Fan wheel of a car's cabin blower, drawing air in along the axis and blowing it out all round. Heights are from the wheel's lowest allowed plane plus 4 mm.
- Scroll case: made for 133.4 ±0.5 mm across, space from -4 to 71, inlet on top, clockwise seen from there.
- Motor underneath, to be cleared by 3 mm: radius 38.1 up to 11.1 with a 6 mm round edge; bolt heads to radius 33.8 up to 13.3; boss of radius 12.9 up to 19.6.
- Shaft: 7.95 mm, tip at 60.9. From 33.5 up it has a flat 3.175 from the axis; the flat's lower end is a stop.
- A spring clip, 12 mm across, presses on the hub from above and needs a flat seat.
- 0.45 N m at about 3,000 rpm, several times that at a start.
- -30 to +60 °C, damp; water may drip in.
- 100,000 a year, at low cost. Our moulds leave draft in every bore.

One moulding is the cheapest wheel, provided that the mould opens straight. So the inlet ring's bore (125.2 mm) is larger than the disc (122.4 mm), and each blade thins upward on its inner part and downward on its outer part. PP-GF30 hardly swells in damp air, which keeps hub fit and balance.

The 37 blades curve forward, for more pressure at this speed. The back is a dome with an even 2.2 mm wall. It reaches over the motor with 5.1 mm to spare, turns the air outward and sheds water.

The hub hangs from the dome's crown, braced by six ribs, and grips the shaft over 24 mm. Moulded draft would leave it tight at one end only, so the bore is broached to a D, 0.07 mm under the shaft. That strains the hub to about 50 MPa when new, near the 60 or so it bears; a tighter fit could crack it. A lead-in at the bottom starts the shaft, and a 0.6 mm recess on top seats the clip.

The model, in CadQuery:

```python
"""Wheel."""

from math import radians, tan
import cadquery as cq

DRAFT = 0.5
WHEEL_D = 133.4
WHEEL_H = 67
WALL = 2.2
RING_BORE, RING_H, RING_LIP, PAD_R, PAD_AT = 125.2, 3.5, 0.6, 1.5, -1
DISC_R, PART_R, PART_AT, PART_TAPER = 61.2, 62.05, -3, 0.75  # the mould parts across each blade, from the ring down to the disc's edge
RING_Z = WHEEL_H - RING_H
BLADES, BLADE_CENTRE, BLADE_R, BLADE_FROM, BLADE_ARC = 37, (57.5, -8.1), 6.7, 128, -123
BLADE_ROOT, BLADE_TAIL, BLADE_ROUND = 2.6, 2, 7
DOME_H, DOME_FOOT, DOME_SLOPE, CROWN_R, FOOT_R = 54, 49, 29.5, 25, 10
BOSS_D, BOSS_BLEND, HUB_TOP, RECESS = 15.6, 0.8, 58, 0.6
HUB_D, HUB_Z, HUB_RIBS, RIB_T, RIB_Z = 12.8, 32, 6, 1.5, 41
HUB_GRIP, MOUTH_D, MOUTH_L, DRILL_POINT = 0.07, 8.2, 1.5, 31  # the bore is tight on round and flat alike, behind a lead-in
DISC_MARK_R, DISC_MARK_AT = 58.6, 3
MARK_D, MARK_R, MARK_AT, MARK_H, DIAL_D, DIAL_AT, SEAM_R = 3.5, 12.6, 4, 0.35, 6, (-8.2, -9.7), 26.5
ARROW = [(-22.4, -4.5), (-23, 4), (-20, 12.5)]
CLIP_D = 12
NOSE_D = 7.95
FLAT = 0.8
FLAT_AT = 42
FLAT_X = NOSE_D / 2 - FLAT


def dome(depth=0):
    """All that lies under the wheel's dome and disc, from `depth` below their upper face."""
    shift = depth * tan(radians(45 - DOME_SLOPE / 2))
    knee = DOME_FOOT - (DOME_H - WALL) * tan(radians(DOME_SLOPE))
    foot, crown = (DOME_FOOT - shift, WALL - depth), (knee - shift, DOME_H - depth)
    section = (
        cq.Sketch()
        .polygon([(0, -5), (WHEEL_D / 2, -5), (WHEEL_D / 2, WALL - depth), foot, crown, (0, DOME_H - depth), (0, -5)])
        .vertices(cq.selectors.NearestToPointSelector((*foot, 0)))
        .fillet(FOOT_R + depth)
        .reset()
        .vertices(cq.selectors.NearestToPointSelector((*crown, 0)))
        .fillet(CROWN_R - depth)
        .reset()
    )
    return cq.Workplane("XZ").placeSketch(section).revolve(360, (0, 0, 0), (0, 1, 0))


def slot_arc(arc, width, z=0):
    """The outline of a round-ended slot along an arc, at height z."""
    centre, half = arc.arcCenter(), width / 2
    start, middle, end = [arc.positionAt(t) - centre for t in (0, 0.5, 1)]
    outer, inner = 1 + half / arc.radius(), 1 - half / arc.radius()
    first = centre + start * outer
    return (
        cq.Workplane(origin=(0, 0, z))
        .moveTo(first.x, first.y)
        .threePointArc(centre + middle * outer, centre + end * outer)
        .threePointArc(centre + end + arc.tangentAt(1) * half, centre + end * inner)
        .threePointArc(centre + middle * inner, centre + start * inner)
        .threePointArc(centre + start - arc.tangentAt(0) * half, first)
        .close()
    )


def inlet_side():
    """The room of a blade's nose: inside the parting line, with a round corner at the inlet."""
    top, nose = WHEEL_H - RING_LIP, BLADE_CENTRE[0] + 1
    return (
        cq.Workplane("XZ")
        .moveTo(nose - BLADE_ROUND, top - BLADE_ROUND)
        .lineTo(nose - BLADE_ROUND, 0)
        .lineTo(PART_R - RING_Z * tan(radians(PART_TAPER)), 0)
        .lineTo(PART_R, RING_Z)
        .lineTo(PART_R + 1.2, RING_Z)
        .lineTo(PART_R + 1.2, top)
        .lineTo(nose, top)
        .threePointArc(
            (nose - BLADE_ROUND * 0.5**0.5, top - BLADE_ROUND + BLADE_ROUND * 0.5**0.5),
            (nose - BLADE_ROUND, top - BLADE_ROUND),
        )
        .close()
        .extrude(BLADE_R, both=True)
        .rotate((0, 0, 0), (0, 0, 1), PART_AT)
    )


def blade():
    """One blade: its nose thins upward from the disc, its tail downward from the ring."""
    camber = cq.Edge.makeCircle(
        BLADE_R, cq.Vector(*BLADE_CENTRE), cq.Vector(0, 0, 1), BLADE_FROM + BLADE_ARC, BLADE_FROM
    )
    room = inlet_side()
    nose = slot_arc(camber, BLADE_ROOT).extrude(WHEEL_H, taper=DRAFT).intersect(room)
    return slot_arc(camber, BLADE_TAIL, RING_Z).extrude(-RING_Z, taper=DRAFT).cut(room).union(nose)


def dome_marks():
    """The crown's seam, ejector pads, date insert and direction arrow, which stand just proud of dome and disc."""
    shaft = slot_arc(cq.Edge.makeThreePointArc(*[cq.Vector(*p) for p in ARROW]), 0.7).extrude(WHEEL_H)
    head = (
        cq.Workplane(origin=(*ARROW[-1], 0))
        .polyline([(0.3, 1), (-4.4, -7), (-1.7, -4.5), (-1.2, -8.4)])
        .close()
        .extrude(WHEEL_H)
    )
    return (
        cq.Workplane()
        .circle(SEAM_R)
        .circle(SEAM_R - 0.4)
        .extrude(WHEEL_H)
        .union(cq.Workplane().polarArray(MARK_R, MARK_AT, 360, 4).circle(MARK_D / 2).extrude(WHEEL_H))
        .union(cq.Workplane().polarArray(DISC_MARK_R, DISC_MARK_AT, 360, BLADES).circle(MARK_D / 2).extrude(WHEEL_H))
        .union(cq.Workplane().pushPoints([DIAL_AT]).circle(DIAL_D / 2).extrude(WHEEL_H))
        .union(shaft.union(head))
        .intersect(dome(-MARK_H))
    )


def d_bore():
    """The hub's bore: tight on the shaft, with the flat that drives it; broached, as it may have no draft"""
    flat = (
        cq.Workplane(origin=(FLAT_X - HUB_GRIP / 2, 0, HUB_Z))
        .box(NOSE_D, NOSE_D, WHEEL_H, centered=(False, True, False))
        .rotate((0, 0, 0), (0, 0, 1), FLAT_AT)
    )
    return cq.Workplane(origin=(0, 0, HUB_Z)).circle((NOSE_D - HUB_GRIP) / 2).extrude(WHEEL_H).cut(flat)


one_blade, marks, bore, outside, inside = blade(), dome_marks(), d_bore(), dome(), dome(WALL)
ribs = (
    cq.Workplane(origin=(0, 0, DOME_H))
    .polarArray(DOME_FOOT / 2, 0, 360, HUB_RIBS)
    .rect(DOME_FOOT - NOSE_D, RIB_T)
    .extrude(RIB_Z - DOME_H, taper=2 * DRAFT)
    .intersect(dome(WALL / 2))
)
boss = (
    cq.Workplane(origin=(0, 0, DOME_H - WALL / 2))
    .circle(BOSS_D / 2)
    .extrude(HUB_TOP - DOME_H + WALL / 2, taper=3)
)
hub = (
    cq.Workplane(origin=(0, 0, DOME_H - WALL / 2))
    .circle(HUB_D / 2)
    .extrude(HUB_Z - DOME_H + WALL / 2, taper=2 * DRAFT)
)
mouth = (
    cq.Workplane("XZ", origin=(0, 0, HUB_Z))
    .polyline([(0, 0), (MOUTH_D / 2, 0), (MOUTH_D / 2, MOUTH_L), (0, MOUTH_L + MOUTH_D / 2 * tan(radians(DRILL_POINT)))])
    .close()
    .revolve(360, (0, 0, 0), (0, 1, 0))
)
recess = cq.Workplane(origin=(0, 0, HUB_TOP)).circle(CLIP_D / 2 + 0.2).extrude(-RECESS)
# inlet ring
ring = (
    cq.Workplane("XZ")
    .polyline([(RING_BORE / 2, RING_Z), (WHEEL_D / 2, RING_Z), (WHEEL_D / 2 - 0.1, WHEEL_H),
               (RING_BORE / 2 + 0.7, WHEEL_H), (RING_BORE / 2 + 0.1, WHEEL_H - RING_LIP / 2)])
    .close()
    .revolve(360, (0, 0, 0), (0, 1, 0))
)
# ejector pads between the blades
pads = (
    cq.Workplane(origin=(0, 0, RING_Z))
    .polarArray(PART_R + 0.15 + PAD_R, PAD_AT, 360, BLADES)
    .circle(PAD_R)
    .extrude(RING_H - 2 * RING_LIP)
)
blades = cq.Workplane().polarArray(0, 0, 360, BLADES).eachpoint(lambda loc: one_blade.val().moved(loc))

wheel = cq.Workplane().circle(DISC_R).extrude(WHEEL_H).intersect(outside).union(marks).cut(inside).union(boss)
# the boss's rim and root
wheel = (
    wheel.edges()
    .filter(lambda edge: edge.Length() > 2 * BOSS_D)
    .sort(lambda edge: -edge.Center().z)[:2]
    .fillet(BOSS_BLEND)
)
result = (
    wheel.union(hub)
    .union(ribs)
    .cut(bore)
    .cut(mouth)
    .cut(recess)
    .union(ring)
    .union(pads)
    .union(blades)
)
```
